Air crosses from a robot to its tool through six holes in a flat joint, and each crossing needs a seal; that makes 3,000 a year.

The seal's home is a flat-bottomed counterbore in the robot's face, 8 mm across and 2.6 mm deep, round a 3 mm airway. Its mouth has a small chamfer. The tool brings a plain flat face, which ends up tight against the robot's face.

Pressure is up to 8.5 bar. With the joint closed, at least 2.5 mm of clear bore must remain. The latch can spare about 25 N to press each seal flush. When the tool leaves, the seal must stay in its seat without glue, and a fitter must be able to change it by hand. Expect oil mist, dust and 200,000 closings.

Nitrile stands the oil mist, and a soft grade of 50 Shore A keeps the closing force low: about 21 N, to be tested.

The seal is a sleeve with a round bead, 1.8 mm wide, that stands 0.3 mm proud of the face. A round bead touches the tool along a narrow ring and needs little force. Inside it lies a shallow cup, 1 mm deep, that gives the bead room to give way.

The sleeve is 8.08 mm across for the 8 mm seat, and a rounded rib adds 0.25 mm all round. The rib grips, so no glue is needed, and it seals the outside against the seat. A small chamfer at the inner end helps it in.

Squeezed rubber moves inward, so the bore is moulded at 4 mm; it should close to about 2.8 mm.

A two-plate mould forms it. The plates part behind the bead, so no flash lies on the bead.

The part in FreeCAD (millimetres):

```python
"""Port seal. A rubber sleeve, 50 Shore A, with a round bead that stands proud of the mating face (Z = 0)."""

import FreeCAD as App
import Part
from FreeCAD import Vector

EDGE = 0.3  # edge breaks and lead-ins
SEAL_D = 8
SEAL_BEAD_W = 1.8
SEAL_CUP_L = 1
SEAL_SEAT_L, SEAL_PROUD, SEAL_GRIP, SEAL_RIB = 2.6, 0.3, 0.08, 0.25  # tight in its seat, with a rib that seals there
SEAL_BORE_D = 4  # as moulded: the seat and the tool squeeze it down to about the airway's size

outer, inner = (SEAL_D + SEAL_GRIP) / 2, SEAL_BORE_D / 2
bead_r = SEAL_BEAD_W / 2

bead_in = Vector(outer - SEAL_BEAD_W, 0, bead_r - SEAL_PROUD)
bead_out = Vector(outer, 0, bead_r - SEAL_PROUD)
rib_top = Vector(outer, 0, SEAL_SEAT_L - EDGE)
rib_mid = Vector(outer + SEAL_RIB, 0, (SEAL_SEAT_L - EDGE + SEAL_CUP_L) / 2)
rib_bottom = Vector(outer, 0, SEAL_CUP_L)

sleeve = Part.makePolygon([
    bead_in,
    Vector(outer - SEAL_BEAD_W, 0, SEAL_CUP_L),
    Vector(inner, 0, SEAL_CUP_L),
    Vector(inner, 0, SEAL_SEAT_L),
    Vector(outer - EDGE, 0, SEAL_SEAT_L),
    rib_top,
])
rib = Part.Arc(rib_top, rib_mid, rib_bottom).toShape()
side = Part.LineSegment(rib_bottom, bead_out).toShape()
bead = Part.Arc(bead_out, Vector(outer - bead_r, 0, -SEAL_PROUD), bead_in).toShape()

profile = Part.Face(Part.Wire(sleeve.Edges + [rib, side, bead]))
seal = profile.revolve(Vector(0, 0, 0), Vector(0, 0, 1), 360)

result = seal
Part.show(result)
```
